Oil is sampled and drained low on the end of the transformer tank. Please design the fixed half of that valve, which stands on the outside of the 6 mm end plate over a 14 mm hole.

The moving half is a plug with an M22 x 1.5 thread. From the underside of its 27 mm hexagon to the end of its nose it measures 24 mm. The nose is 17 in diameter and 9 long, with a cross hole through which the oil leaves.

The nose shuts on a rubber ring, 22 outside, 10 inside and 4 thick. The ring must be squeezed to 3 mm just as the hexagon lands on your part. Three turns open the valve, and oil must then reach the cross hole from all round.

Pressure is up to 48 kPa, oil up to 100 °C. One per transformer, 200 a year.

The depth from end face to seat decides whether this valve seals. The plug takes 24 mm and the squeezed rubber 3, so the floor for the ring lies 27 mm below the end face. Floor, thread and face are turned in one chucking, which keeps the depth true.

The boss is S235, which welds to the tank plate. It is 37 mm long: 27 for ring and plug, and 10 of solid foot with a 10 mm port that matches the ring's bore.

The ring lies in a 22 mm relief behind the M22 x 1.5 thread. That leaves (22 - 17)/2 = 2.5 mm round the plug's nose, so oil can flow to the cross hole once the nose lifts.

With 32 mm outside, 5 mm of wall remains round the thread. After the 1 mm chamfer the end face is still 30 across, so the hexagon's chamfered 27 mm face lands fully on it.

The model, in FreeCAD:

```python
"""Drain boss. The rubber seat lies in the relief behind the thread."""

import FreeCAD as App
import Part
from FreeCAD import Vector

DRAIN_BOSS_D = 32
DRAIN_BOSS_L = 37
DRAIN_THREAD = 22
DRAIN_PORT = 10
DRAIN_SEAT = 10
EDGE = 1


def ring(bore, outside, height):
    part = Part.makeCylinder(outside / 2, height)
    if bore:
        part = part.cut(Part.makeCylinder(bore / 2, height))
    return part


def boss(bore, outside, height):
    """Welded on at its foot; its free end is chamfered."""
    part = ring(bore, outside, height)
    rim = [
        e for e in part.Edges
        if abs(e.CenterOfMass.z - height) < 1e-6
        and abs(e.Curve.Radius - outside / 2) < 1e-6
    ]
    return part.makeChamfer(EDGE, rim)


part = boss(DRAIN_PORT, DRAIN_BOSS_D, DRAIN_BOSS_L)
thread = Part.makeCylinder(DRAIN_THREAD / 2, DRAIN_BOSS_L, Vector(0, 0, DRAIN_SEAT))

result = part.cut(thread)
Part.show(result)
```
